The front flippers of a tracked robot are swung by a gear that also serves as the disc of a friction clutch. It runs on the clutch hub's Ø40 journal and is squeezed between the hub's Ø70 collar and a lined nut of Ø60; the clutch slips at 200 N·m. A hardened pinion with 17 teeth, module 2.5, 20° and 22 mm wide drives it from a parallel axis 63.75 mm away, and the flippers move at up to 40° a second. The drive sits in a closed hull. Plan for 50 gears a year.

Centres of 63.75 mm at module 2.5 call for 51 teeth in all, so this gear has 34 and halves the pinion's speed.

The clutch caps the load at 200 N·m, or 4.7 kN on the 42.5 mm pitch radius. With 18 mm of face the tooth root sees about 4,706 / (18 × 2.5 × 0.37) = 283 MPa. Hardened 42CrMo4 carries that. The face is 4 mm narrower than the pinion's, so small errors endwise don't cost any contact.

The blank is turned, hobbed, hardened and ground. Both sides stay flat and plain because they are the clutch's friction faces. Outside the Ø70 collar only 4.4 mm remain to the tooth roots, so there is no room for lightening pockets. The bore is a plain 40 mm without a keyway, as the gear has to turn on its hub when the clutch slips.

CAD program (CadQuery, mm):

```python
"""Flipper gear."""

from math import acos, cos, degrees, pi, radians, sin, tan
import cadquery as cq

FLIPPER_MODULE = 2.5
FLIPPER_TEETH = 34
GEAR_Y = (128, 146)
GEAR_BORE = 40


def polar(r, angle):
    return r * cos(radians(angle)), r * sin(radians(angle))


def backlash(module):
    return 0.05 + 0.06 * module


def gear_outline(module, teeth):
    pressure, pitch = radians(20), module * teeth / 2
    base, tip, root = pitch * cos(pressure), pitch + module, pitch - 1.25 * module
    involute = lambda a: tan(a) - a
    half = lambda r: degrees((pi * module / 2 - backlash(module)) / (2 * pitch) + involute(pressure) - involute(acos(min(base / r, 1))))
    radii = [max(base, root) + (tip - max(base, root)) * t for t in (0, 0.1, 0.3, 0.6, 1)]
    step = 360 / teeth
    gear = cq.Workplane("XY").moveTo(*polar(root, -half(root)))
    for k in range(teeth):
        at = 360 * k / teeth
        if base > root:
            gear = gear.lineTo(*polar(base, at - half(base)))
        gear = (
            gear.spline([polar(r, at - half(r)) for r in radii[1:]], includeCurrent=True)
            .threePointArc(polar(tip, at), polar(tip, at + half(tip)))
            .spline([polar(r, at + half(r)) for r in radii[-2::-1]], includeCurrent=True)
        )
        if base > root:
            gear = gear.lineTo(*polar(root, at + half(root)))
        gear = gear.threePointArc(polar(root, at + step / 2), polar(root, at + step - half(root)))
    return gear.close()


def make_flipper_gear():
    return (
        gear_outline(FLIPPER_MODULE, FLIPPER_TEETH)
        .extrude(GEAR_Y[1] - GEAR_Y[0])
        .faces(">Z")
        .workplane(origin=(0, 0, 0))
        .hole(GEAR_BORE)
    )


result = make_flipper_gear()
```
